A therapist locks the handle of a walking exoskeleton with a small metal lever, and finds it by hand while watching the patient. The end of the lever needs a soft-edged tip in a signal colour.

- The lever's blade is 6 mm thick and 22 mm wide. It ends in a tongue 6 mm thick, 16 mm wide and 7 mm long, centred on the blade.
- The tip sits on the tongue against the blade's shoulder, and stays on for good.
- Fingers push it flatwise with up to 60 N.
- It must cover the blade's corners.
- Hands are often damp with disinfectant.
- 100 a year.

At 100 a year a mould for so small a piece makes no sense, so I sinter it in PA12, coloured red, and tumble it smooth.

It is a block 24 mm wide, 10 mm thick and 12 mm long. That stands 1 mm proud of the blade at each edge and 2 mm on each face, enough to hide the metal corners and to be felt. The four edges across its width have a 2 mm radius. The edges round the two 10 × 12 mm end faces have a 1 mm radius, because tumbling barely breaks a square edge and the tip would not be soft-edged there. At the shoulder this radius takes up just the 1 mm by which the tip stands proud of the blade's edges, so it still covers the blade's corners.

The socket is 16.3 × 6.3 mm and 7.3 mm deep. This gives 0.15 mm a side for adhesive, and lets the tip close on the blade's shoulder before the tongue touches bottom. The walls over the flat of the tongue are 1.85 mm, and round off at the shoulder to meet the blade. Over the tongue, a finger's 60 N presses the near wall against the metal. At the outer end, 10 mm from the shoulder, it also pries the far wall outward near the shoulder, with about 60 N some 6.3 mm from the socket's bottom. As a plain cantilever that wall would see 60 × 6.3 / (16.3 × 1.85² / 6) = 41 MPa, against about 45 MPa for sintered PA12; the 3.85 mm walls at its sides hold it too, and keep the stress well below that. Beyond the tongue 4.7 mm is solid.

The model, in FreeCAD:

```python
"""Lever tip."""

import FreeCAD as App
import Part
from FreeCAD import Vector

part = Part.makeBox(12, 10, 24, Vector(0, -5, -12))
corners = [e for e in part.Edges if abs(e.CenterOfMass.z) < 1e-6]
part = part.makeFillet(2, corners)

rims = [e for e in part.Edges if abs(abs(e.CenterOfMass.z) - 12) < 1e-6]
part = part.makeFillet(1, rims)  # softens the edges round both end faces

# the pocket starts 1 mm outside the open side
pocket = Part.makeBox(7.3 + 1, 2 * 3.15, 2 * 8.15, Vector(-1, -3.15, -8.15))
part = part.cut(pocket)

result = part
Part.show(result)
```
